An outdoor control cabinet needs an air vent high on each side wall. Warm air must get out and rain must not get in. A filter mat behind the vent stops the dust; the cabinet as a whole has to reach IP54.

Design the plate that covers the opening from inside. The opening is 80 mm wide and 92 mm high, in a wall of 3 mm painted steel. Measure from its centre, on the wall's inner face. The roof is 77 mm above and the back wall 157 mm to the rear.

The bought filter holder presses on the plate's back. It is 110 mm wide and 122 mm high, and its two side lugs reach out to 78 mm. They fit on M6 studs, which are welded to the plate's back later, 66 mm to either side of the centre. The holder has four windows, 70 x 18 mm, at heights of ±11 and ±33 mm. Yearly need: 400.

Hooded slots that open downward let air through and shed rain without any loose part. A turret punch forms them with one standard tool, so 400 a year need no die of their own. The plate is soft DC01 steel, welded inside the wall and powder coated with the cabinet.

- **Plate 160 x 124 mm:** it backs the whole filter holder, lugs included, and overlaps the opening by 16 mm at top and bottom and 40 mm at the sides.
- **Four louvres, 70 mm long:** they stand at the heights of the holder's windows, 22 mm apart, with 8 mm of flat sheet between them.
- **Rise 9 mm:** the hoods pass through the 3 mm wall and stand 6 mm proud, so water drips off outside. Each mouth is 7.5 mm high, and the four together give about 1,780 mm² of free area.
- **Sheet 1.5 mm:** the hoods' sloped ends stretch the metal by about 11% along the louvre, which soft sheet takes without tearing.

The model, in CadQuery:

```python
"""Louvre plate, drawn lying flat: y is up in the cabinet, z points outdoors, and z = 0 is the wall's inner face."""

import cadquery as cq

LOUVRE_PLATE, LOUVRE_T, LOUVRE_L, LOUVRE_W, LOUVRE_H, LOUVRE_YS = (160, 124), 1.5, 70, 14, 9, (-33, -11, 11, 33)

l, w, h = LOUVRE_L / 2, LOUVRE_W / 2, LOUVRE_H
hood = (
    cq.Workplane("YZ")
    .polyline([(-w, 0), (w, 0), (-w, h)])
    .close()
    .extrude(l, both=True)
    .intersect(
        cq.Workplane("XZ")
        .polyline([(-l, 0), (l, 0), (l - h, h), (h - l, h)])
        .close()
        .extrude(w, both=True)
    )
)

piece = cq.Workplane("XY", origin=(0, 0, -LOUVRE_T)).box(*LOUVRE_PLATE, LOUVRE_T, centered=(True, True, False))
for y in LOUVRE_YS:
    piece = piece.union(hood.translate((0, y, 0)))
for y in LOUVRE_YS:
    piece = piece.cut(hood.translate((0, y, -LOUVRE_T)))

result = piece
```
